This is the platform that a robot arm is screwed to. Datum: the centre of its stand. Below it are four 100 mm square steel legs at ±450 mm, joined by 80 mm wide rails on the same lines, all permanently fixed.

The arm's foot is centred at y = +70 mm. Eight M20 screws come through it at (±268, 70 ± 205) and (±205, 70 ± 268). They are 70 mm long, and 33 mm of that is taken up by foot and washer. Two 16 × 32 mm dowels stand half sunk at (−280, 225) and (280, −85), so that a removed arm returns to its place. The foot needs a flat seat.

Worst load: 25 kN m of tipping and 9.8 kN m about the vertical. 3,000 a year, in a press shop.

The seat must be flat, and welding to the frame will warp whatever lies on it. So the order of work settles this part. A square is flame cut from 45 mm S235 plate and welded on, and only then tapped, faced to 42 mm and reamed.

It measures 1,020 mm square. That covers the legs, which end 500 mm from the centre, with 10 mm over for the weld. Tipping puts about 7 kN m into the plate between rail and screws, some 23 MPa over the full width.

The M20 threads go right through, so chips fall out and the screws get 37 mm of thread. The most loaded screw sees about 18.5 kN, when the arm tips straight away from it. The dowel holes are blind and reamed 16 mm deep, so the dowels cannot drop through. Drilling that also ends at 16 mm leaves no room for the reamer's lead, and the holes cannot then be reamed to that depth. So their 15.8 mm pilot holes go down to 22 mm at full diameter, 6 mm past the reamed length; that still leaves 15 mm of steel under the drill's point.

The part in FreeCAD (millimetres):

```python
"""Riser top."""

import math
import FreeCAD as App
import Part
from FreeCAD import Vector

Z = Vector(0, 0, 1)

HARD_DOWEL = (16, 32)  # ISO 8734
RISER_W = 1020
RISER_Y = -70
RISER_TOP = 42
FOOT_HOLES = [Vector(a * x, b * y, 0) for x, y in ((268, 205), (205, 268)) for a in (-1, 1) for b in (-1, 1)]
FOOT_DOWELS = [Vector(side * 155, side * 280, 0) for side in (-1, 1)]  # in the riser: a refitted arm keeps its taught paths


def riser_top_flat():
    flat = Part.makeBox(RISER_W, RISER_W, RISER_TOP, Vector(-RISER_W / 2, -RISER_W / 2, 0))
    corners = [e for e in flat.Edges if e.BoundBox.ZLength > RISER_TOP / 2]
    return flat.makeFillet(10, corners)


def make_riser_top():
    foot = App.Placement(Vector(0, -RISER_Y, RISER_TOP), App.Rotation(Z, 90))
    r, depth, point = HARD_DOWEL[0] / 2, HARD_DOWEL[1] / 2, math.tan(math.radians(31))  # a jobber drill's
    core, deep = (HARD_DOWEL[0] - 0.2) / 2, depth + 6  # room for the reamer's lead

    taps = [Part.makeCylinder(20 / 2, RISER_TOP + 5, foot.multVec(p), -Z) for p in FOOT_HOLES]
    top = riser_top_flat().cut(taps)
    for spot in FOOT_DOWELS:
        p = foot.multVec(spot)
        top = top.cut(Part.makeCylinder(r, depth, p, -Z))
        drill = Part.makeCylinder(core, deep, p, -Z)
        tip = Part.makeCone(core, 0, core * point, p - Z * deep, -Z)
        top = top.cut(drill.fuse(tip))
    return top.removeSplitter()


result = make_riser_top()
Part.show(result)
```
